- Guides a cable conduit into the open hub of a robot's upper arm. The conduit flexes whenever the shoulder moves.
- Datum: the hub's axis and the plane of its 102 mm mouth.
- Fixing place: a flat round pad of 28 mm, 70 mm from the axis towards the arm and 12 mm above the mouth; cast aluminium, about 16 mm thick at 6 mm from the pad's middle towards the axis, thinning to about 10 mm at 6 mm towards the arm.
- The conduit is held by a bought plastic clamp: foot 44 x 20 mm, two M4 screws 33 mm apart, conduit axis 18 mm from the foot.
- The conduit must cross within 5 mm of the hub's axis, about 19 mm above the mouth, and point into the hub, leaning 30° towards the arm.
- Load: 50 N in any direction, reversing.
- 200 a year.

The clamp has to face into the hub at an angle while the only fixing place lies beside the mouth. A single strip with one fold covers both. It runs from the pad towards the axis and turns up by 60°, and the clamp hangs on the underside of the 30 mm tab. This puts the conduit 3 mm from the hub's axis at the required lean.

The strip is laser cut from 5 mm stainless steel 304, folded and tapped. Bare stainless has no paint for the moving conduit to rub off. The plan widens from the 28 mm pad to the 44 mm of the clamp's foot.

Two M5 screws, 12 mm apart, hold it. At the inner one 50 N acts on a lever of about 61 mm, and the section beside the hole sees 3,050/(25×5²/6) = 29 MPa. The clamp's M4 screws are tapped into the tab, so no nuts can fall into the hub.

The part in CadQuery (millimetres):

```python
"""Hub bracket. The origin is the middle of the pad's face, 70 from the hub's axis and 12 above its mouth; x points along the arm, away from the axis, and z out of the hub."""

import math
import cadquery as cq

CLEARANCE = {3: 3.4, 4: 4.5, 5: 5.5, 6: 6.6, 8: 9, 10: 11, 12: 13.5}
STAY_T = 5
CLAMP = (44, 20, 36)  # conduit clamp
CLAMP_SCREWS = (4, 33)  # thread, pitch
HUB_PAD_D = 28
HUB_BRACKET_SCREWS = (5, 12)  # thread, pitch
HUB_BRACKET_FOLD, HUB_BRACKET_TILT, HUB_BRACKET_TAB, HUB_CLAMP_REACH = -41, 60, 30, 17

tilt = math.radians(HUB_BRACKET_TILT)
HUB_TAB = cq.Plane(
    origin=(HUB_BRACKET_FOLD, 0, STAY_T / 2),
    xDir=(math.cos(tilt), 0, -math.sin(tilt)),
    normal=(math.sin(tilt), 0, math.cos(tilt)),
)
HUB_CLAMP = cq.Plane(
    origin=HUB_TAB.toWorldCoords((-HUB_CLAMP_REACH, 0, -STAY_T / 2)),
    xDir=(0, 1, 0),
    normal=-HUB_TAB.zDir,
)

r, wide = HUB_PAD_D / 2, CLAMP[0] / 2

# The folded sheet: each inside radius is one thickness.
miter = STAY_T / 2 * math.tan(tilt / 2)
inner = HUB_TAB.toWorldCoords((-HUB_BRACKET_TAB, 0, STAY_T / 2))
outer = HUB_TAB.toWorldCoords((-HUB_BRACKET_TAB, 0, -STAY_T / 2))
sheet = (
    cq.Workplane("XZ", origin=(0, wide, 0))
    .polyline([
        (inner.x, inner.z),
        (HUB_BRACKET_FOLD + miter, STAY_T),
        (HUB_PAD_D, STAY_T),
        (HUB_PAD_D, 0),
        (HUB_BRACKET_FOLD - miter, 0),
        (outer.x, outer.z),
    ])
    .close()
    .extrude(2 * wide)
    .edges(cq.selectors.NearestToPointSelector((HUB_BRACKET_FOLD + miter, 0, STAY_T)))
    .fillet(STAY_T)
    .edges(cq.selectors.NearestToPointSelector((HUB_BRACKET_FOLD - miter, 0, 0)))
    .fillet(2 * STAY_T)
)

bracket = (
    cq.Workplane("XY")
    .moveTo(0, -r)
    .threePointArc((r, 0), (0, r))
    .lineTo(HUB_BRACKET_FOLD + 8, wide)
    .lineTo(HUB_BRACKET_FOLD - HUB_BRACKET_TAB, wide)
    .lineTo(HUB_BRACKET_FOLD - HUB_BRACKET_TAB, -wide)
    .lineTo(HUB_BRACKET_FOLD + 8, -wide)
    .close()
    .extrude(HUB_BRACKET_TAB)
    .intersect(sheet)
)

# Clearance holes in the pad
thread, pitch = HUB_BRACKET_SCREWS
bracket = (
    bracket.copyWorkplane(cq.Workplane("XY", origin=(0, 0, STAY_T)))
    .rarray(pitch, 1, 2, 1)
    .hole(CLEARANCE[thread], STAY_T)
)

# Tapped holes through the tab
thread, pitch = CLAMP_SCREWS
bracket = (
    bracket.copyWorkplane(cq.Workplane(HUB_CLAMP))
    .rarray(pitch, 1, 2, 1)
    .hole(thread, STAY_T)
)

result = bracket
```
